At the tip of a saw bar the chain has to turn back with little friction. Design the wheel it runs on; 300 a year.

Measure from the bar's middle plane and the nose's axis. Two cheeks stand at ±2 mm. The bar's end is cut out to a radius of 18 mm, and its edges, on which the chain's side links slide, are 17 mm from the centre line. The links' drive tongues are 1.5 mm thick and reach inward to a radius of about 12.5 mm. On the inside runs a cage of small rollers, 16 mm outside and 3.8 mm wide.

It turns at about 4,500 rpm, and the two runs of chain pull on it with 300 N together. It gets grease through the cheeks, and sawdust from everywhere.

The chain should pass from bar to wheel without a step, so the outside diameter is 34 mm, level with the bar's edges. That leaves 1 mm to the cut-out. The width is 3.8 mm, like the roller cage, with 0.1 mm to each cheek.

A groove 1.6 mm wide guides the 1.5 mm tongues. Its floor lies at a radius of 11 mm, 1.5 below the tongues' tips, so the side links carry the load and packed sawdust has some room. What remains is a rim of 1.1 mm on each side for the side links, and 3 mm of steel between groove and bore.

The bore is itself the outer race for the rollers, and the rims are hammered by links at 9.8 m/s. Both need a hard surface over a tough core, hence case-hardened 16MnCr5. It is turned and grooved soft, then hardened, and the 16 mm bore is ground.

The part in CadQuery (millimetres):

```python
"""Nose roller."""

import cadquery as cq

BAR_HALF = 17
NOSE_RACES = (10, 16)
NOSE_ROLLER = [(NOSE_RACES[1], -1.9), (2 * BAR_HALF, -1.9), (2 * BAR_HALF, -0.8), (22, -0.8), (22, 0.8), (2 * BAR_HALF, 0.8), (2 * BAR_HALF, 1.9), (NOSE_RACES[1], 1.9)]


def turned(profile):
    return (
        cq.Workplane("XZ")
        .polyline([(d / 2, z) for d, z in profile])
        .close()
        .revolve(360, (0, 0, 0), (0, 1, 0))
    )


result = turned(NOSE_ROLLER)
```
